A pair of wheels rocks ±3° on two pins in line, one at each end of its yoke. Design the pin. It goes in from outside through a yoke member 58 mm thick with an 80 mm bore. After a 0.5 mm gap it enters a bronze bush of 80.05 mm bore and 51.5 mm length. The hole ends 113 mm from the member's outer face. That face has two M8 threads, 18 mm deep, 51 mm to each side of the axis, and a cable mast begins 67 mm above the axis. The load is 127.5 kN across the pin, or 201 kN at the relief valve's pressure. The motion is slow and small, greased, with dirt about. Plan for 160 a year.

The bush presses on the pin about 25 mm past the yoke member's inner face, so the pin is a stubby cantilever. At 201 kN the moment is 5.1 kN m, and an 80 mm section sees about 100 MPa. Strength is no problem; wear from small, slow rocking is. I therefore use 42CrMo4, turned, induction hardened and ground.

The shank is 79.92 mm in diameter, which leaves 0.13 mm of play in the bush. It is 108 mm long, fills the bush to within 2 mm of its inner end and stops 5 mm short of the hole's bottom. Bearing pressure in travel is 127,500 / (80 x 49.5) = 32 MPa.

A head of 120 x 10 mm sets the depth and stays 7 mm below the mast. Two 9 mm holes take the M8 screws, which keep the pin from turning or creeping out. One-millimetre chamfers lead it in.

The shank has a grinding relief under the head, a groove 3 mm wide and 0.5 mm deep with corner radii of 0.4 mm. Without it the wheel would leave a radius in that corner, and with only 0.04 mm of play a side it would ride on the edge of the member's bore: a radius of 0.5 mm would hold the head 0.3 mm off its face. The groove lies at the member's outer face, where the pin carries hardly any bending.

CAD program (CadQuery, mm):

```python
"""Rocker pin."""

import cadquery as cq

YOKE_Y = 225
PIN_D, PIN_HEAD, PIN_HEAD_T, PIN_PCD = 80, 120, 10, 102
HOUSING_Y = 160
BUSH_L = 45
PIN_L = YOKE_Y - HOUSING_Y + BUSH_L - 2
PIN_RELIEF = (PIN_D - 1.08, 3, 0.4)  # diameter, width and corner radius of the groove under the head, where the grinding wheel runs out
PIN_HOLE_D = 9
LEAD = 1  # lead-in on the proud corners

shank_r = (PIN_D - 0.08) / 2
relief_r = PIN_RELIEF[0] / 2
head_r = PIN_HEAD / 2

# Half of the turned piece's section
PIN_OUT = [
    (0, -PIN_L),
    (shank_r - LEAD, -PIN_L),
    (shank_r, -PIN_L + LEAD),
    (shank_r, -PIN_RELIEF[1]),
    (relief_r, -PIN_RELIEF[1]),
    (relief_r, 0),
    (head_r - LEAD, 0),
    (head_r, LEAD),
    (head_r, PIN_HEAD_T - LEAD),
    (head_r - LEAD, PIN_HEAD_T),
    (0, PIN_HEAD_T),
]

pin = cq.Workplane("XZ").polyline(PIN_OUT).close().revolve(360, (0, 0, 0), (0, 1, 0))

# Both corners of the relief groove
pin = (
    pin.edges("%CIRCLE")
    .filter(lambda edge: abs(2 * edge.radius() - PIN_RELIEF[0]) < 0.01)
    .fillet(PIN_RELIEF[2])
)

# Screw holes through the head
pin = pin.cut(
    cq.Workplane("XY")
    .pushPoints([(PIN_PCD / 2, 0), (-PIN_PCD / 2, 0)])
    .circle(PIN_HOLE_D / 2)
    .extrude(PIN_HEAD_T)
)

result = pin
```
